- Job: hold one end of a curved three-wire propeller guard on a drone's leg.
- Datum: rotor axis, at the middle wire's height; x points out to the leg, z up.
- Wires: 2 mm, at z = -5.5, 0 and 5.5, on a 155 mm radius. At 13° from x each arc runs into a straight tangent tail, 16 long, toward the leg. The wires are bonded in.
- Leg: plate from x = 159 to 161, edges at y = ±13 from z = 9 up; below that it tapers, to y = ±12.4 at z = 0. Two 2.9 mm screws enter its outer face at y = ±8, z = 15, and pass on into a block behind it.
- Load: 10 N on the middle of the guard, half of it at this end.
- Wet, with steady vibration.
- 100 a year.

The wires arrive skewed by 13°, below and beside the screws that must hold them. One sintered PA12 piece joins the two places without a bent bracket, and the skewed blind sockets need no drilling.

A block 16 mm high takes the wires. Each socket grips 12 mm of the 16 mm tail and has 0.3 mm of play for the adhesive. Near its mouth the block is about 4.5 mm wide, leaving some 1.1 mm beside each socket.

From there a cheek, 3 mm thick, lies along the leg's edge and rises to the head, where it has 0.3 mm of clearance; lower down the leg is narrower and the gap wider. A band 10 mm high and 2.5 mm thick then crosses the leg's outer face under both screws. Two screws 16 mm apart stop the guard from turning about either one, and the cheek bears on the edge if the guard is pushed toward the leg. No further fastener is needed.

The part in FreeCAD (millimetres):

```python
"""Right guard end. Takes the tails of three wires. Its cheek lies against the leg's edge, and its band across the leg's head under both screws."""

import FreeCAD as App
import Part
from FreeCAD import Vector

REACH = 160  # from a motor's axis to the middle of a leg's thickness
PLATE_T = 2
M3_CLEAR = 3.4
BOND_GAP = 0.3  # play of a bonded rod in a sintered socket
LEAD_IN = 0.4
LEG_TOP_W = 26
LEG_SCREW_Z = 155
LEG_SCREWS = 16
LEG_FACE = REACH - PLATE_T / 2
WIRE_D, WIRE_R, WIRE_Z, WIRE_PITCH, WIRE_START, WIRE_TAIL, WIRE_GRIP = 2, 155, 140, 5.5, 13, 16, 12
GUARD_END_H = 16
GUARD_BAND_H = 10
GUARD_BAND_T = 2.5
GUARD_CHEEK_T = 3
SPACER_W = 4.5
SIDES = (1, -1)
AHEAD = Vector(1, 0, 0)
LEFT = Vector(0, 1, 0)
UP = Vector(0, 0, 1)


def facing(point, way):
    return App.Placement(point, App.Rotation(UP, way))


def prism(points, way):
    return Part.Face(Part.makePolygon(points + points[:1])).extrude(way)


def socket(place, d, mouth, bottom):
    """The bore for a bonded rod, with its lead-in, on the z axis of a place."""
    r = (d + BOND_GAP) / 2
    points = [Vector(0, 0, bottom), Vector(0, 0, mouth), Vector(r + LEAD_IN, 0, mouth),
              Vector(r, 0, mouth - LEAD_IN), Vector(r, 0, bottom)]
    profile = Part.Face(Part.makePolygon(points + points[:1]))
    return profile.revolve(Vector(0, 0, 0), UP, 360).transformed(place.toMatrix())


WIRE_TANGENT = App.Placement(Vector(0, 0, 0), App.Rotation(UP, WIRE_START)) * App.Placement(Vector(WIRE_R, 0, 0), App.Rotation())
WIRE_LEVELS = (-WIRE_PITCH, 0, WIRE_PITCH)

mouth, edge, head, outer = WIRE_GRIP - WIRE_TAIL, LEG_TOP_W / 2 + BOND_GAP, LEG_SCREW_Z - WIRE_Z, LEG_FACE + PLATE_T
lips = [WIRE_TANGENT.multVec(Vector(side * SPACER_W / 2, mouth, -GUARD_END_H / 2)) for side in SIDES]
heel = WIRE_TANGENT.multVec(Vector(-SPACER_W / 2, -WIRE_TAIL - GUARD_CHEEK_T, 0)).x

grip = prism([Vector(heel + SPACER_W + 1, edge, -GUARD_END_H / 2), *lips, Vector(heel, edge, -GUARD_END_H / 2)],
             UP * GUARD_END_H)
cheek = prism([Vector(heel, edge, -GUARD_END_H / 2),
               Vector(heel + SPACER_W + 1, edge, -GUARD_END_H / 2),
               Vector(outer + GUARD_BAND_T, edge, head - GUARD_BAND_H / 2),
               Vector(outer + GUARD_BAND_T, edge, head + GUARD_BAND_H / 2),
               Vector(LEG_FACE, edge, head + GUARD_BAND_H / 2),
               Vector(heel, edge, GUARD_END_H / 2)],
              LEFT * GUARD_CHEEK_T)
band = Part.makeBox(GUARD_BAND_T, edge + LEG_TOP_W / 2, GUARD_BAND_H,
                    Vector(outer, -LEG_TOP_W / 2, head - GUARD_BAND_H / 2))
end = grip.fuse(cheek).fuse(band).removeSplitter()

for z in WIRE_LEVELS:
    end = end.cut(socket(WIRE_TANGENT * facing(Vector(0, 0, z), LEFT), WIRE_D, mouth, -WIRE_TAIL))
for side in SIDES:
    end = end.cut(Part.makeCylinder(M3_CLEAR / 2, GUARD_BAND_T, Vector(outer, side * LEG_SCREWS / 2, head), AHEAD))

result = end
Part.show(result)
```
